Coolant runs up or down an upright square tube, and air gathers at its top. Your part closes that end and carries a threaded port for an air vent.

The tube is stainless 304, 31.75 square outside with a 1.6 wall and corners of 3.2 radius. The port stands centred on your part. It is a stainless hexagon, 22.2 across flats, and its passage is 8 wide.

The coolant is a water and glycol mix at up to 3.5 bar and about 50 °C, and the closure must bear three times that pressure. No joint may weep, since there are electronics nearby. We need 600 a year.

Stainless 304, like both neighbours, can be TIG-welded to them without a seal. The part is a flat plate, laser-cut, tumbled to take off the burr, and passivated.

Its outline repeats the tube's, corners included, so one weld can run round the joint at an even edge. In the middle an 8 mm hole continues the port's passage and lets the air through. The hexagon leaves 4.8 mm of plate beside its flats for its own weld.

The thickness of 2.66 mm is ample. Over the tube's 28.55 mm opening, a clamped square plate sees 0.308 × 0.35 × 28.55² / 2.66² = 12 MPa at working pressure and 37 MPa at three times that. It also gives the weld more metal than the tube's wall.

The model, in CadQuery:

```python
"""Top cap."""

import cadquery as cq

FRAME_T = 2.66
MANIFOLD = 31.75
MANIFOLD_WALL = 1.6
MAIN_BORE = 19
PORT_BOSS = dict(bore=8)
CAP_HOLES = {"Top cap": PORT_BOSS["bore"], "Bottom cap": MAIN_BORE + 0.2, "Blank cap": 0}
hole = CAP_HOLES["Top cap"]

cap = (
    cq.Workplane("XY")
    .rect(MANIFOLD, MANIFOLD)
    .extrude(FRAME_T)
    .edges("|Z")
    .fillet(2 * MANIFOLD_WALL)
)
if hole:
    cap = cap.faces(">Z").workplane(origin=(0, 0, 0)).hole(hole)

result = cap
```
